Five keys on an exercise console are pressed with sweaty fingers and must pass each press to a switch on the board behind. Positions are in mm from the console's centre, x right and y up. The switches stand 5 mm high at (-43, -62), (-15, -69), (15, -69), (43, -62) and (76, -28). The board lies 7 mm behind the face's inner side. The face is 2 to 2.5 mm thick there. It has one opening for the four lower keys, bounded by y = -53.6 and a 89.4 mm arc about (0, 5), and a 13.8 mm round one for the fifth. Two 6 mm bosses at (±74, -53) cross the gap. A display, 132 x 30, fills it around (0, -33). 20,000 a year.

Five loose keys would need five guides and as many springs. One silicone pressing does it all: the mat is the spring, and it lies behind both openings, so drips don't run straight onto the board.

The mat is 1 mm thick, thin enough to flex under a finger. It passes below the display and up its right side to the round key, 1 mm clear of the glass. Two 6.4 mm holes drop over the bosses and place it.

The keys are 4 mm tall, so they stand 1.5 to 2 mm proud of the face, with 0.4 mm of play in their openings. Slots of 1.6 mm part the four lower ones.

Behind each key a short 4 mm plunger ends 0.5 mm above its switch, so nothing is pressed at rest. Seven feet reach down to the board near the keys' edges. They hold the mat against the face, so that pressing one key doesn't push its neighbours down.

The round key sits at the end of the mat, so it has a foot below it and another above, at (69.5, -20.5). With the lower foot alone, the mat beyond would hang free. The key's own weight would bend it by about 0.5 mm, so the key would rest on its switch, too lightly to press it, and the mat would hardly spring it back.

CAD program (FreeCAD, mm):

```python
"""Keypad. A silicone mat on two bosses under the console's face: keys above, a plunger over each switch and feet on the board below."""

from math import radians, sqrt, tan
import FreeCAD as App
import Part
from FreeCAD import Vector


def mirrored(corners):
    """The corners of a right half, followed by those of the left."""
    return [*corners, *((-c[0], *c[1:]) for c in reversed(corners) if c[0])]


CONSOLE_WALL = 3
POD_FACE = 27
ROUND_KEY = (76, -28)
KEYS = [(-43, -62), (-15, -69), (15, -69), (43, -62), ROUND_KEY]
MAT = [(-67, -45, 2), (-86, -45, 2), (-86, -53, 3), (-42, -88, 5), (42, -88, 5), (86, -53, 3), (86, -18, 2), (67, -18, 2), (67, -49, 1), (-67, -49, 1)]
MAT_T, MAT_FEET, SWITCH = 1, [*mirrored([(62, -57), (30, -83), (0, -55)]), (80, -41), (69.5, -20.5)], 5  # the last two feet hold the round key
BOARD_TOP = 17
BOARD_SCREWS = [(-86, -2), (86, -2), (-74, -53), (74, -53)]


def peg(at, d, tip, root, slope=1):
    """A drafted round boss or core pin along z: d across at its tip, wider at its root."""
    wide = d / 2 + abs(root - tip) * tan(radians(slope))
    return Part.makeCone(d / 2, wide, root - tip, Vector(*at, tip))


def fan_outline(inset, z):
    """The outline around the fan of keys at height z, with rounded ends."""
    up = Vector(0, 1, 0)
    middle = Vector(0, 5, z)
    corner = Vector(sqrt((89 - 2) ** 2 - (5 + 54 + 2) ** 2), -54 - 2, z)
    out = (corner - middle).normalize()
    half = (out + up).normalize()
    right = [corner + d * (2 - inset) for d in (up, half, out)]
    left = [Vector(-p.x, p.y, p.z) for p in reversed(right)]
    curves = [
        Part.LineSegment(left[2], right[0]),
        Part.Arc(*right),
        Part.Arc(right[2], middle - up * (89 - inset), left[0]),
        Part.Arc(*left),
    ]
    return Part.Wire([c.toShape() for c in curves])


def make_keys(height, taper):
    """Four keys in a fan below the display, and a round one beside it."""
    inset = height * tan(radians(taper))
    fan = Part.makeLoft([fan_outline(0, 0), fan_outline(inset, height)], True, True)
    low, high = 1.6 / 2, 1.6 / 2 + inset
    profile = Part.makePolygon([
        Vector(-low, -100, 0),
        Vector(low, -100, 0),
        Vector(high, -100, height),
        Vector(-high, -100, height),
        Vector(-low, -100, 0),
    ])
    slot = Part.Face(profile).extrude(Vector(0, 100, 0))
    for a in (-26, 0, 26):
        fan = fan.cut(slot.rotated(Vector(0, 0, 0), Vector(0, 0, 1), a))
    return [*fan.Solids, Part.makeCone(6.5, 6.5 - inset, height, Vector(*ROUND_KEY, 0))]


gap = POD_FACE - CONSOLE_WALL - BOARD_TOP

corners = [Vector(x, y, -MAT_T) for x, y, r in MAT]
mat = Part.Face(Part.makePolygon(corners + corners[:1])).extrude(Vector(0, 0, MAT_T))
for x, y, r in MAT:
    middle = Vector(x, y, -MAT_T / 2)
    edge = min(mat.Edges, key=lambda e: e.CenterOfMass.distanceToPoint(middle))
    mat = mat.makeFillet(r, [edge])
for p in BOARD_SCREWS[2:]:
    mat = mat.cut(Part.makeCylinder(6.4 / 2, MAT_T, Vector(*p, -MAT_T)))

keys = make_keys(4, taper=2)

pegs = [peg(p, 4, SWITCH + 0.5 - gap, -MAT_T) for p in KEYS]
pegs += [peg(p, 4, -gap, -MAT_T) for p in MAT_FEET]

result = mat.multiFuse(keys + pegs).removeSplitter()
Part.show(result)
```
